Besides passing on torque, this servo gear props up the output gear above it. Heights start at the floor of a plastic socket, 2.4 mm wide and 0.6 mm deep, on which it stands. A 1.43 mm shaft is slipped through from above after the gear is in place, and turns independently of it. The output gear's underside is at 6.9 mm and can press down with 50 N.

On a parallel axis 5.9 mm away are three neighbours: a 9.36 mm wheel from 1.2 to 2.2 mm; a driving pinion (12 teeth, module 0.2, shift +0.5) from 2.2 to 4.65 mm; and a driven wheel (38 teeth, module 0.25, shift -0.79) from 4.8 to 6.05 mm. Pressure angle is 20 degrees, stall torque 16 mN m, speed up to 1,600 rpm. The shop moulds metal powder. Make 300,000 a year.

Thrust and torque share one part, so hub, wheel and pinion are a single piece of steel, injection moulded from powder and sintered on a setter with a hole for the hub.

The hub is squeezed between the shaft and the passing wheel, whose tips come within 1.22 mm of the axis. At 2.2 mm across it clears them by 0.12 mm and keeps a 0.375 mm wall that still fills. Its end has 2.15 mm2, so 50 N puts 23 MPa on the plastic. Standing in the socket, it holds the gear until the shaft arrives.

The wheel has 47 teeth and a 1.4 mm face. The pinion has 10 teeth of module 0.25, shifted out by 0.42, just enough to avoid undercut. Only 0.32 mm is left between its tooth roots and the bore. The bore is sized to 1.45 mm and chamfered at the top, where the shaft enters.

The model, in FreeCAD:

```python
"""Second gear.

z = 0 is the wheel's underside, 2.9 mm above the socket's floor. UPPER_SEAM, SECOND_Z and OUTPUT_Z
are heights above the underside of the servo's case, which lies 16.5 mm below that floor.
"""

import FreeCAD as App
import Part
from FreeCAD import Vector
from math import acos, cos, degrees, pi, radians, sin, tan


class Teeth:
    def __init__(self, count, module, shift, addendum=1.0):
        self.count = count
        self.module = module
        self.shift = shift
        self.addendum = addendum

    @property
    def pitch_r(self):
        return self.count * self.module / 2


PRESSURE_ANGLE = 20
DEDENDUM, ROOT_ROUND, THINNING = 1.25, 0.5, 0.06  # in modules; with the bearings' play, thinning leaves 1.6 degrees of backlash at the horn
PINION_ADDENDUM = 0.9  # shortened, which leaves a land on the tips
SECOND_WHEEL = Teeth(47, 0.2, -0.5)
SECOND_PINION = Teeth(10, 0.25, 0.42, PINION_ADDENDUM)
UPPER_SEAM = 17.1
SECOND_Z = 19.4
OUTPUT_Z = 23.4
SECOND_FACE = 1.4
END_FLOAT = 0.05  # between steel faces that run on each other
LAND_D, LAND_H, BORE_CHAMFER = 2.0, 0.1, 0.1  # a thrust land on each pinion
SHAFT_BORE = 1.45
HUB_D = 2.2
HUB_SOCKET_DEPTH = 0.6
HUB_L = SECOND_Z - END_FLOAT - UPPER_SEAM + HUB_SOCKET_DEPTH


def polar(r, angle):
    return Vector(r * cos(radians(angle)), r * sin(radians(angle)), 0)


def gear_outline(teeth):
    """Involute teeth with round roots, one of them on +x."""
    alpha, m = radians(PRESSURE_ANGLE), teeth.module
    base_r = teeth.pitch_r * cos(alpha)
    tip_r = teeth.pitch_r + m * (teeth.addendum + teeth.shift)
    root_r = teeth.pitch_r - m * (DEDENDUM - teeth.shift)
    thickness = m * (pi / 2 + 2 * teeth.shift * tan(alpha) - THINNING)
    foot_r = max(base_r, root_r + m * ROOT_ROUND)

    def half_angle(r):
        roll = acos(base_r / r)
        return degrees(thickness / (2 * teeth.pitch_r) + tan(alpha) - alpha - tan(roll) + roll)

    flank = [(r, half_angle(r)) for r in (foot_r, foot_r + 0.45 * (tip_r - foot_r), tip_r)]
    foot, tip, step = flank[0][1], flank[-1][1], 360 / teeth.count
    edges = []
    for at in (step * i for i in range(teeth.count)):
        for points in (
            [polar(r, at - angle) for r, angle in flank],
            [polar(tip_r, at - tip), polar(tip_r, at), polar(tip_r, at + tip)],
            [polar(r, at + angle) for r, angle in reversed(flank)],
            [polar(foot_r, at + foot), polar(root_r, at + step / 2), polar(foot_r, at + step - foot)],
        ):
            edges.append(Part.Arc(*points).toShape())
    return Part.Face(Part.Wire(edges))


def compound_gear(wheel, face, pinion, height):
    """A wheel on z = 0 with its pinion above it, before the bore."""
    gear = gear_outline(wheel).extrude(Vector(0, 0, face))
    upper = gear_outline(pinion).extrude(Vector(0, 0, height - LAND_H - face))
    upper.translate(Vector(0, 0, face))
    land = Part.makeCylinder(LAND_D / 2, height)
    return gear.fuse(upper).fuse(land).removeSplitter()


def chamfered_bore(d, length):
    """A bore from z = 0 up, with its lead-in there."""
    lead_in = Part.makeCone(d / 2 + BORE_CHAMFER, d / 2, BORE_CHAMFER)
    bore = Part.makeCylinder(d / 2, length - BORE_CHAMFER, Vector(0, 0, BORE_CHAMFER))
    return bore.fuse(lead_in)


bore = SHAFT_BORE

height = OUTPUT_Z - END_FLOAT - SECOND_Z
gear = compound_gear(SECOND_WHEEL, SECOND_FACE, SECOND_PINION, height)
hub = Part.makeCylinder(HUB_D / 2, HUB_L, Vector(0, 0, -HUB_L))
gear = gear.fuse(hub).removeSplitter()

# The shaft enters from above
cutter = chamfered_bore(bore, height + HUB_L)
cutter.Placement = App.Placement(Vector(0, 0, height), App.Rotation(Vector(1, 0, 0), 180))

result = gear.cut(cutter).removeSplitter()
Part.show(result)
```
